Four leads leave a motor through a notch in its aluminium end cap, and this piece has to protect them from the edge and keep out dust over 1 mm. Measure y from the steel stack that closes the notch's open side, and z outward from the cap's top.

The notch is 10 mm wide at the stack, narrows by 3 degrees a side, and is 8.5 mm deep in y. The wall is 3.7 mm thick in the middle and 4.2 mm at 6 mm to either side, because its inside is round. The leads are 2.3 mm across and come out together at y 4.5. The piece is slid over them before the cap goes on; no glue. The air round it may be warm and dusty, but dry.

With no glue allowed, the cap itself has to hold the piece, so it is a block with a groove for the wall. The neck is 8.8 mm long in an 8.5 mm notch: the cap squeezes it by 0.3 mm against the stack, and the narrowing sides press on it too. That closes the edges to dust.

The groove is 4.3 mm wide, just enough for the wall's 4.2 mm at the flange's ends. Outside, a 13 × 9.5 mm flange 2.5 mm thick covers the notch; inside, a thinner one of 1 mm stops the piece being pulled out.

Four leads in a square bundle measure 5.6 mm over the corners, so a 5 mm bore grips them. Its outer end is flared to 6.3 mm so the leads can bend without meeting an edge. I mould it in EPDM, which stands the heat.

CAD program (OpenSCAD, mm):

```openscad
// Grommet. The cap presses its flat side on the stack and its bore on the leads; z = 0 is the top of the rear cap.

$fn = 96;

grommet_w = 13;
grommet_l = 9.5;
grommet_h = 2.5;
lead_at = 4.5;
lead_mouth = 6.3;
notch_w = 10;
notch_l = 8.5;
neck_l = 4.3;
neck_squeeze = 0.3;
flange_t = 1;
lead_hole = 5;

cap_fillet = 0.6;
sink_angle = 60;
eps = 0.01;

// Rectangle on the x axis, with its two far corners rounded
module outline(w, l, r) {
    hull() {
        translate([-w / 2, 0]) square([w, l - r]);
        for (side = [-1, 1])
            translate([side * (w / 2 - r), l - r]) circle(r);
    }
}

// Cap with a fillet all around its top face
module cap() {
    hull() {
        linear_extrude(grommet_h - cap_fillet)
            outline(grommet_w, grommet_l, 2);
        for (a = [0 : 360 / $fn : 90]) {
            inset = cap_fillet * (1 - cos(a));
            translate([0, inset, grommet_h - cap_fillet * (1 - sin(a)) - eps])
                linear_extrude(eps)
                    outline(grommet_w - 2 * inset, grommet_l - 2 * inset, 2 - inset);
        }
    }
}

module neck() {
    translate([0, 0, -neck_l - eps])
        linear_extrude(neck_l + 2 * eps)
            outline(notch_w, notch_l + neck_squeeze, 1);
}

module flange() {
    translate([0, 0, -neck_l - flange_t])
        linear_extrude(flange_t)
            outline(grommet_w - 1, grommet_l, 1);
}

// Through hole with a countersunk mouth, its top at z = 0
module lead_cutter() {
    slope = tan(sink_angle / 2);
    sink = (lead_mouth - lead_hole) / 2 / slope;
    depth = grommet_h + neck_l + flange_t;

    translate([0, 0, -depth - 1])
        cylinder(d = lead_hole, h = depth + 1 + eps);
    translate([0, 0, -sink])
        cylinder(r1 = lead_hole / 2, r2 = lead_mouth / 2 + eps * slope, h = sink + eps);
}

difference() {
    union() {
        cap();
        neck();
        flange();
    }
    translate([0, lead_at, grommet_h]) lead_cutter();
}
```
